A small gearbox in a toy robot's foot needs its last gear, the one that turns the wheel axle. Datum: the face of the collar on the axle.

- Turns with a 2 mm steel axle, knurled from 0.4 to 4.7 mm above a collar 3.2 mm across.
- Driven by a 10-tooth pinion: module 0.5, 20° pressure angle, profile shift +0.4. Its axis is 10 mm away and its teeth span 1.6 to 5.1 mm. Reduction 3:1.
- Above 5.1 mm a larger wheel on the pinion's shaft sweeps to within 1.7 mm of the axle's centre.
- Torque 35 mN m running, 100 mN m stalled.
- Must run quietly with a little grease.
- 200,000 a year.

Three to one on ten teeth means 30 teeth. The pinion's +0.4 shift is matched by -0.4 here, which keeps the centres at exactly 10 mm. Moulded acetal runs quietly with little grease and needs no cutting.

The teeth are 2.7 mm wide and lie inside the pinion's span, so end play never uncovers them. At stall the tooth force is 100 / 7.5 = 13 N. It acts up to 1.0 mm above a root 0.73 mm thick, and 6 × 13 × 1.0 / (2.7 × 0.73²) gives about 54 MPa. Acetal yields near 65 MPa, so a notch that adds a fifth is too much, and sharp corners at the roots would add more. The roots therefore have a 0.15 mm radius. The tooth is then weakest 0.9 mm below the force, where it is 0.75 mm thick: 6 × 13 × 0.9 / (2.7 × 0.75²) = 46 MPa, which the radius, still a mild notch, raises about 1.35 times to 62 MPa. That is only just below yield, so the gear carries a stall for short spells only. The radius ends 0.14 mm above the root and the pinion's tips stay 0.175 mm above it, so they clear it.

The bore is 1.95 mm, pressed over the knurl. The gear's own width would be a short grip, so a 5.4 mm hub adds 2 mm and makes the bore 4.7 mm long, of which 4.3 mm grips the knurl. The hub must point toward the collar, because the large wheel sweeps close by on the other side. It also serves as the stop: the gear is pressed on until the hub meets the collar, and the teeth then stand at the right height without a gauge.

CAD program (FreeCAD, mm):

```python
"""Output gear. z = 0 is the teeth's lower face; the collar's face, the datum, lies at z = -2, where the hub ends."""

import math
import FreeCAD as App
import Part
from FreeCAD import Vector

DRAFT = 1.0
GRIP = 0.05
MODULE = 0.5
SHIFT = 0.4
BACKLASH = 0.1
OUTPUT_TEETH = 30
AXLE_D = 2
LEAD = 0.3
OUTPUT_WIDE = 2.7
OUTPUT_HUB = (5.4, 2.0)
ROOT_R = 0.15  # rounds the corners at the teeth's roots, and ends below the pinion's tips


def tan(degrees):
    return math.tan(math.radians(degrees))


def polar(radius, degrees, height):
    return Vector(radius * math.cos(math.radians(degrees)), radius * math.sin(math.radians(degrees)), height)


def post(d, start, end, draft):
    """A round post of diameter d at start, narrowing by draft toward end."""
    length = abs(end - start)
    return Part.makeCone(d / 2, d / 2 - length * tan(draft), length, Vector(0, 0, start), Vector(0, 0, end - start))


def bore(d, start, end):
    """A straight hole with a lead-in at start."""
    lead_in = Part.makeCone(d / 2 + LEAD, d / 2, LEAD, Vector(0, 0, start))
    hole = Part.makeCylinder(d / 2, end - start - LEAD, Vector(0, 0, start + LEAD))
    return lead_in.fuse(hole)


def toothed(teeth, start, end):
    """Involute spur teeth at 20 degrees; pinions are shifted outward and their wheels inward."""
    shift, angle = SHIFT if teeth < 17 else -SHIFT, math.radians(20)
    pitch = MODULE * teeth / 2
    base = pitch * math.cos(angle)
    tip = pitch + MODULE * (shift + (0.85 if teeth < 17 else 1))
    root = pitch + MODULE * (shift - 1.2)
    low = max(base, root)
    middle = 0.55 * low + 0.45 * tip

    def involute(a):
        return math.tan(a) - a

    def half(r):
        thick = MODULE * (math.pi / 2 + 2 * shift * math.tan(angle)) - BACKLASH / 2
        return math.degrees(thick / (2 * pitch) + involute(angle) - involute(math.acos(min(base / r, 1))))

    def spot(r, side, k):
        return polar(r, 360 * k / teeth + side * half(r), start)

    edges = []
    for k in range(teeth):
        if low > root:
            edges.append(Part.makeLine(spot(root, -1, k), spot(low, -1, k)))
        edges.append(Part.Arc(spot(low, -1, k), spot(middle, -1, k), spot(tip, -1, k)).toShape())
        edges.append(Part.makeLine(spot(tip, -1, k), spot(tip, 1, k)))
        edges.append(Part.Arc(spot(tip, 1, k), spot(middle, 1, k), spot(low, 1, k)).toShape())
        if low > root:
            edges.append(Part.makeLine(spot(low, 1, k), spot(root, 1, k)))
        edges.append(Part.makeLine(spot(root, 1, k), spot(root, -1, (k + 1) % teeth)))
    return Part.Face(Part.Wire(edges)).extrude(Vector(0, 0, end - start))


p = toothed(OUTPUT_TEETH, 0, OUTPUT_WIDE)
p = p.fuse(post(OUTPUT_HUB[0], 1, -OUTPUT_HUB[1], DRAFT)).removeSplitter()
p = p.cut(bore(AXLE_D - GRIP, -OUTPUT_HUB[1], 5))
root = MODULE * (OUTPUT_TEETH / 2 - SHIFT - 1.2)
corners = [
    e for e in p.Edges
    if e.BoundBox.ZLength > OUTPUT_WIDE / 2
    and abs(math.hypot(e.CenterOfMass.x, e.CenterOfMass.y) - root) < 0.01
]
p = p.makeFillet(ROOT_R, corners)

result = p
Part.show(result)
```
